- Carries one strap of a patient's sling. Straps are 25 mm wide and are hung on and taken off by hand.
- Datum: the mouth of a bore in the end of a tilting lever. The bore is cut to suit the hook, up to 29 mm deep. The lever is 20 mm high there and must keep at least 3.5 mm of wall.
- A level 3 mm cross pin passes through lever and hook, 20 mm inside the mouth.
- The strap must hang 100 to 105 mm from the mouth along the lever's line, since the lever's spring is matched to that reach.
- The lever slopes 15° down when empty and 45° when fully loaded.
- A ball knob guards the free end: 25 mm, with an M8 thread 14.5 mm deep.
- The shank moves in an upright slot 20 mm wide.
- Load: 1,000 N, or 1,400 N in a fall.
- 120 a year.

The weak point is the lever's mouth. At 45° the strap pulls 73 mm to its side, so 1,000 N gives 73 N m. A 12 mm rod has 170 mm³ of section modulus and sees 430 MPa; a fall brings about 600. That calls for 42CrMo4, hardened to about 1,000 MPa yield. The rod leaves 4 mm of lever above and below it, and 4 mm a side in the slot.

The rod is threaded and bent soft, then hardened, because it could not take its 15 mm bend afterwards.

From the shank it dips into a half-round loop, 52 mm clear, centred 102 mm from the mouth. The end curls back over the loop, so a slack strap does not slip off. About 27 mm stays open between ball and shank for a 25 mm strap. The last 13 mm is an M8 stud, whose shoulder seats the ball.

The part in CadQuery (millimetres):

```python
"""Hook. x runs outward along the lever from its pivot, so the lever's mouth is at x = 42; y is up when the lever is level."""

import math
import cadquery as cq


def sin(degrees):
    return math.sin(math.radians(degrees))


def cos(degrees):
    return math.cos(math.radians(degrees))


SPRING_PIN = 3  # ISO 8752
HOOK_D = 12  # so that one hook carries the whole user
HOOK_START = 14
HOOK_PIN_X = 22
HOOK_PATH = [86, (-70, 15), (180, 32), 4, (70, 27), 14]
BALL_THREAD, BALL_STUD = 8, 13  # the hook's end


def bent(start, heading, moves):
    """A centre line in the xy plane, with its end and last heading: a move is a straight's length, or (angle to the left, radius)."""
    x, y = start
    path = cq.Workplane("XY").moveTo(x, y)
    for move in moves:
        if isinstance(move, tuple):
            angle, radius = move
            r = math.copysign(radius, angle)
            cx, cy = x - r * sin(heading), y + r * cos(heading)
            middle = heading + angle / 2
            heading += angle
            x, y = cx + r * sin(heading), cy - r * cos(heading)
            path = path.threePointArc((cx + r * sin(middle), cy - r * cos(middle)), (x, y))
        else:
            x, y = x + move * cos(heading), y + move * sin(heading)
            path = path.lineTo(x, y)
    return path, (x, y), heading


path, end, heading = bent((HOOK_START, 0), 0, HOOK_PATH)
hook = cq.Workplane("YZ", origin=(HOOK_START, 0, 0)).circle(HOOK_D / 2).sweep(path)

end_plane = cq.Plane(origin=(*end, 0), xDir=(0, 0, 1), normal=(cos(heading), sin(heading), 0))
ring = cq.Workplane(end_plane).circle(HOOK_D / 2 + 1).circle(BALL_THREAD / 2).extrude(-BALL_STUD)
pin_hole = cq.Workplane("XY").center(HOOK_PIN_X, 0).circle(SPRING_PIN / 2).extrude(HOOK_D, both=True)

result = hook.cut(ring).cut(pin_hole)
```
